Left of two arms that carry a camera's tilting head and a fixed visor. The tilt motor sits in the head and turns it against this arm. Datum: tilt axis; "out" is from the head's centre, mm.

- Head: flat side 31.8 out, ball radius 37.7
- Bush on the arm: 10 bore, 27.5 to 32.9 out, flange 16.6 across; must not turn on the arm
- Motor shaft: 5 across, flats 3 apart from 29 to 35 out; 0.025 N m; must carry no weight
- Peg on the head, when level: 10 to 12.5 above the axis, from 0 to 5 behind it, reaching 34.2 out; stop it at 26° down and 34° up
- Cone's pocket: floor 33 below the axis, 13.8 wide, 26.4 to 36.4 out; two 2 mm screws from below, 30.5 out, 4.6 each side
- Visor: seats 37.3 out on two 1.7 mm screws, 11 each side of the axis, on a line rising 26° to the front; inner face 36.7 out
- Ear cap's hooks: across that line, 10 from the axis, ending 35 out
- 45 N down from a leaning hand
- 30,000 a year

A hand, the visor and half the head all hang on this arm, so I mould it in PC-ABS, which is tougher than plain ABS.

It is a disc of 39.4 mm on a leg 13.6 mm wide. The disc keeps 0.8 mm from the head and ends 36.5 mm out, just inside the visor. Both are hollow toward the head with 1.5 mm walls, so the tool opens along the tilt axis. The disc's rim stays solid, 4.5 mm wide and up to 2.9 mm thick. One slide forms the leg's end and its screw holes.

The head's weight rests on a 10 mm spigot, with a flat that keeps the bush from turning. Inside it, an upright slot 3.1 mm wide takes the torque from the shaft's flats. The shaft can float up and down in it, so the motor's bearing carries no weight. The price is about 1.4° of rocking play each way.

Two ribs meet the head's peg at the ends of travel. Two studs seat the visor, and two slots through the wall clear the ear cap's hooks.

The model, in CadQuery:

```python
"""Drive arm. An upright slot takes the torque from the flats of the tilt motor's shaft, and none of the head's weight.

The origin is the head's centre, on the tilt axis: x to the front, y up and z outward."""

import math
import cadquery as cq

TILT_RANGE = (-26, 34)
DRAFT = 0.6
LEAN = math.tan(math.radians(DRAFT))
PILOT = 1.6
SMALL_PILOT = 1.35
FAR = 150  # reach of a cut that goes right through
SHAFT_D = 5
SHAFT_L = 10
SHAFT_FLATS = 3
FLATS_L = 6
GAP = 0.8  # round the ball
BALL_R = 37.7
FLAT = 31.8
SOCKET_R = BALL_R + GAP
TRUNNION_X = 27.5
PEG_IN = 10
PEG_OUT = 12.5
PEG_W = 5
PEG_STOP = 2.4
TILT_MOTOR_X = -25
ARM_IN, ARM_OUT, ARM_R, ARM_CROWN, ARM_EDGE = FLAT + GAP, 36.5, 19.7, 13, 1
LEG_W, LEG_OUT, LEG_ROUND, NECK_BLEND = 13.6, 36.3, 5, 3
ARM_WALL, LEG_END, LEG_IN, LEG_BLOCK, CHANNEL_W, LEG_SCREW_X, LEG_SCREW_Y = 1.5, -33, 26.5, 5.5, 5, 30.5, 4.6
SPIGOT_D = 10
SPIGOT_BORE = 7
SPIGOT_FLAT = 4.5
BUSH_D = 12.9
FLANGE_T = 0.8
FLANGE_X = 32.1
LEG_CHAMFER = 0.7
SHAFT_FLOAT = 0.4
VISOR_LEAN = 26
HUB_SCREW = 11
STUD_D = 4
STUD_TOP = 37.3
EAR_HOOK_R = 10.2
EAR_HOOKS = [(1, 8), (-1, 7)]  # upper and lower


def polar(r, angle):
    return r * math.cos(math.radians(angle)), r * math.sin(math.radians(angle))


def outline(*points):
    """A flat sketch through points (a, b) or (a, b, radius)."""
    sketch = cq.Sketch().polygon([c[:2] for c in (*points, points[0])])
    for a, b, radius in (c for c in points if len(c) == 3):
        sketch = sketch.vertices(cq.selectors.NearestToPointSelector((a, b, 0))).fillet(radius).reset()
    return sketch


def post(x, y, root, tip, d):
    """A drafted pin, boss or hole along z, d across at its root."""
    length = abs(tip - root)
    way = math.copysign(1, tip - root)
    cone = cq.Solid.makeCone(d / 2, d / 2 - length * LEAN, length, cq.Vector(x, y, root), cq.Vector(0, 0, way))
    return cq.Workplane(obj=cone)


def pilot(x, y, mouth, end, d=PILOT):
    """The drafted hole for a thread-forming screw, with its lead-in; it is d across at 3 deep."""
    way, depth = math.copysign(1, end - mouth), abs(end - mouth)
    r = lambda at: d / 2 + (3 - at) * LEAN
    return (
        cq.Workplane("XZ", origin=(x, y, mouth))
        .polyline([(0, 0), (r(0.3) + 0.3, 0), (r(0.3), 0.3 * way), (r(depth), depth * way), (0, depth * way)])
        .close()
        .revolve(360, (0, 0, 0), (0, 1, 0))
    )


def rib(x, y, root, tip, length, width, turn=0, lean=LEAN):
    """A drafted rib or slot along z, length by width at its root."""
    less = 2 * abs(tip - root) * lean
    return (
        cq.Workplane("XY", origin=(x, y, root))
        .transformed(rotate=(0, 0, turn))
        .rect(length, width)
        .workplane(offset=tip - root)
        .rect(length - less, width - less)
        .loft(ruled=True)
    )


def leg_section(more=0, inner=LEG_IN):
    """An arm's leg, seen from above: across it, and outward from the ball's centre."""
    half, out = LEG_W / 2 + more, LEG_OUT + more
    root = half + (LEG_OUT - LEG_IN) * LEAN
    return outline((-root, inner - more), (root, inner - more), (half, out, LEG_ROUND + more), (-half, out, LEG_ROUND + more))


def arm_disc(inset):
    """The round top of an arm, inset from its skin."""
    r, top, low = ARM_R - inset, ARM_OUT - inset, ARM_IN - inset
    rim = r - 2 * inset  # the hollow ends where the crown comes down
    crown = ((r, low), (r - 0.1, ARM_IN + ARM_EDGE, 0.8), (ARM_CROWN, top, 8)) if not inset else ((rim, low), (rim, ARM_IN + 1), (ARM_CROWN, top))
    return cq.Workplane("XZ").placeSketch(outline((0, low), *crown, (0, top))).revolve(360, (0, 0, 0), (0, 1, 0))


def arm_hollow():
    """The room in an arm, open toward the head; it narrows to a channel between the two screw blocks, which only the other arm needs, for a cable."""
    top, block = LEG_OUT - ARM_WALL - 0.15, LEG_END + LEG_BLOCK
    return (
        cq.Workplane("XZ", origin=(0, block, 0))
        .placeSketch(leg_section(-ARM_WALL, LEG_IN - 3))
        .extrude(block + 8)
        .intersect(rib(0, 0, LEG_IN - 2, ARM_OUT, FAR, -2 * block))
        .union(arm_disc(ARM_WALL))
        .union(rib(0, block, LEG_IN - 1.5, top, CHANNEL_W, 2 * LEG_BLOCK + 1))
    )


def in_neck(p):
    return abs(p.x) < LEG_W / 2 + 0.2 and -ARM_R < p.y < 1 - ARM_CROWN


def neck_edge(e):
    return (
        e.geomType() != "LINE"
        and in_neck(e.startPoint())
        and in_neck(e.endPoint())
        and e.positionAt(0.5).z > LEG_IN + 0.1
    )


def arm_skin():
    """An arm as a solid: the leg, with a lead-in at its end, blends into the disc, and both clear the ball."""
    ball = cq.Workplane("XY").sphere(SOCKET_R).intersect(cq.Workplane("XY").circle(FAR / 2).extrude(ARM_IN))
    return (
        cq.Workplane("XZ", origin=(0, LEG_END, 0))
        .placeSketch(leg_section())
        .extrude(LEG_END + 8)
        .faces("<Y")
        .edges()
        .chamfer(LEG_CHAMFER)
        .union(arm_disc(0))
        .union(cq.Workplane("XY", origin=(0, 0, LEG_IN)).circle(ARM_R).extrude(ARM_IN - LEG_IN))
        .edges()
        .filter(neck_edge)
        .fillet(NECK_BLEND)
        .cut(ball)
    )


top, shoulder, up = ARM_OUT - ARM_WALL, FLANGE_X + FLANGE_T, 90 + VISOR_LEAN
screws = [polar(HUB_SCREW, up + a) for a in (-90, 90)]

drive_arm = arm_skin().cut(arm_hollow())
for x, y in screws:
    for z in (STUD_TOP, ARM_IN + 0.1):
        drive_arm = drive_arm.union(post(x, y, top + 0.5, z, STUD_D))  # the studs seat the visor
for x, y in screws:
    drive_arm = drive_arm.cut(pilot(x, y, STUD_TOP, ARM_IN, SMALL_PILOT))
for way, width in EAR_HOOKS:
    drive_arm = drive_arm.cut(rib(*polar(way * (EAR_HOOK_R - 0.45), up), ARM_OUT, top, 3, width + 0.6, up))  # room for the ear's hooks
for tilt, face in zip(TILT_RANGE, (-PEG_STOP / 2, PEG_W + PEG_STOP / 2)):
    stop = rib(-face, (PEG_IN + PEG_OUT) / 2, top + 0.6, ARM_IN, PEG_STOP, PEG_OUT - PEG_IN + 1, lean=0)
    drive_arm = drive_arm.union(stop.rotate((0, 0, 0), (0, 0, 1), tilt))  # tilt stops

spigot = (
    cq.Workplane("XZ")
    .polyline([
        (0, top),
        (0, TRUNNION_X),
        (SPIGOT_D / 2 - 0.3, TRUNNION_X),
        (SPIGOT_D / 2, TRUNNION_X + 0.3),
        (SPIGOT_D / 2 + (shoulder - TRUNNION_X) * LEAN, shoulder),
        (BUSH_D / 2 - 0.6, shoulder),
        (BUSH_D / 2 - 0.5, top),
    ])
    .close()
    .revolve(360, (0, 0, 0), (0, 1, 0))
)
drive_arm = drive_arm.union(spigot)
drive_arm = drive_arm.cut(rib(SPIGOT_FLAT + 1, 0, shoulder, TRUNNION_X, 2, SPIGOT_BORE, lean=-LEAN))  # keeps the bush from turning

# The two screw holes in the end of a leg.
for x in (-1, 1):
    hole = pilot(x * LEG_SCREW_Y, LEG_SCREW_X, -LEG_END, -LEG_END - LEG_BLOCK - 0.3)
    drive_arm = drive_arm.cut(hole.rotate((0, 0, 0), (1, 0, 0), 90))

mouth = -TILT_MOTOR_X + SHAFT_L - FLATS_L + SHAFT_FLOAT
slot = (
    rib(0, 0, TRUNNION_X, mouth, FAR, FAR)
    .union(rib(0, 0, mouth, ARM_OUT, SHAFT_FLATS + 0.1, FAR, lean=0))
    .union(rib(0, 0, mouth, mouth + 1, SHAFT_FLATS + 1.9, FAR, lean=1))  # lead-in
    .intersect(post(0, 0, TRUNNION_X, ARM_OUT, SHAFT_D + 2 * SHAFT_FLOAT + 0.2))
)
drive_arm = drive_arm.cut(slot)

result = drive_arm
```
